A steering stem, 80 a year, for a tractor's front fork. Heights are from the top face of the fork's crown, on the steering axis.

- The crown is 9.5 mm thick, with a 25.2 mm hole. The stem is joined to it permanently.
- Two 7205 angular-contact bearings, 25 mm bore, stand back to back at 2 to 17 mm and 21 to 36 mm. Play is taken out by pushing the upper inner ring down.
- A chain sprocket lies on that ring, from 36 to 44 mm. Its bore is still open, up to 25 mm across. It turns the stem with up to 57 N·m and may have no noticeable play.
- Above it come a 1 mm tab washer, with an inner tab 4 mm wide reaching to 8.5 mm from the axis, and a 6 mm locknut, M20 × 1.
- A magnet carrier, 12.9 mm in diameter and 8 mm long, sits in the top end and ends at 53.5 mm.

The wheel brings 800 N sideways, 213 mm below the crown's top.

Nearly everything is round, so the stem is turned from S355 bar, which also welds well to the crown. The side force bends it most at the lower bearing: 800 × 215 = 172 N·m on a 25 mm section, or 112 MPa.

From the bottom:
- A 25 mm spigot enters the crown by 5.5 mm. A 32 mm shoulder, 2 mm high, rests on top and supports the lower bearing.
- The 25 mm seat runs through both bearings, so the upper ring can slide.
- A milled hexagon, 21 mm across flats, drives the sprocket without a key. It starts 0.5 mm below the sprocket and stops 1 mm short of its top, so the nut clamps the sprocket and not the stem.
- The M20 thread ends at 52.5 mm. A 4.2 mm slot takes the washer's tab.
- A pocket 13 mm wide and 7 mm deep leaves the carrier 1 mm proud.

The model, in CadQuery:

```python
"""Stem. Seats for two 7205, a hexagon for the sprocket, M20 x 1 with a slot for the locknut's tab washer, a pocket for the magnet's carrier."""

import math

import cadquery as cq

T_CROWN = 9.53
BEARINGS = {"6005": (25, 47, 12), "6007": (35, 62, 14), "6202": (15, 35, 11), "6204": (20, 47, 14), "7205": (25, 52, 15), "3205": (25, 52, 20.6)}
LEAD_IN = 0.5
FORK_TOP = 213
HEAD_Z = 215
HEAD_WEB = 4
HEAD_H = 2 * BEARINGS["7205"][2] + HEAD_WEB
SPROCKET_Z, SPROCKET_H, STEM_HEX, STEM_THREAD, STEM_TOP = HEAD_Z + HEAD_H, 8, 21, 20, 265.5
TAB_W = 4
TAB_R = 8.5
CARRIER_POCKET = (13, 7)


def keyseat(width, length, middle, floor):
    """A closed keyseat along z, facing +x (DIN 6885 A)."""
    return cq.Workplane(cq.Plane((floor, 0, middle), (0, 0, 1), (1, 0, 0))).slot2D(length, width)


HEX_Z = (SPROCKET_Z - 0.5 - FORK_TOP, SPROCKET_Z + SPROCKET_H - 1 - FORK_TOP)
STEM_BOTTOM = 4 - T_CROWN
TAB_SLOT = (TAB_W + 0.2, 2 * (STEM_TOP - FORK_TOP - HEX_Z[1] + 1.5), STEM_TOP - FORK_TOP, TAB_R - 0.2)  # width, length, middle, floor

shaft = (
    cq.Workplane("XY", origin=(0, 0, STEM_BOTTOM))
    .circle(BEARINGS["7205"][0] / 2)
    .extrude(HEX_Z[1] - STEM_BOTTOM)
    .edges("%CIRCLE")
    .chamfer(LEAD_IN)
)
collar = cq.Workplane("XY").circle(32 / 2).extrude(HEAD_Z - FORK_TOP).edges("%CIRCLE").chamfer(LEAD_IN)
thread = (
    cq.Workplane("XY", origin=(0, 0, HEX_Z[1]))
    .circle(STEM_THREAD / 2)
    .extrude(STEM_TOP - FORK_TOP - HEX_Z[1])
    .faces(">Z")
    .edges()
    .chamfer(LEAD_IN)
)
hexagon = (
    cq.Workplane("XY", origin=(0, 0, HEX_Z[0]))
    .circle(20)
    .polygon(6, STEM_HEX / math.cos(math.pi / 6))
    .extrude(HEX_Z[1] - HEX_Z[0])
)

stem = (
    shaft.union(collar)
    .union(thread)
    .cut(hexagon)
    .cut(keyseat(*TAB_SLOT).extrude(6))
    .faces(">Z")
    .workplane(origin=(0, 0, 0))
    .hole(*CARRIER_POCKET)
)

result = stem
```
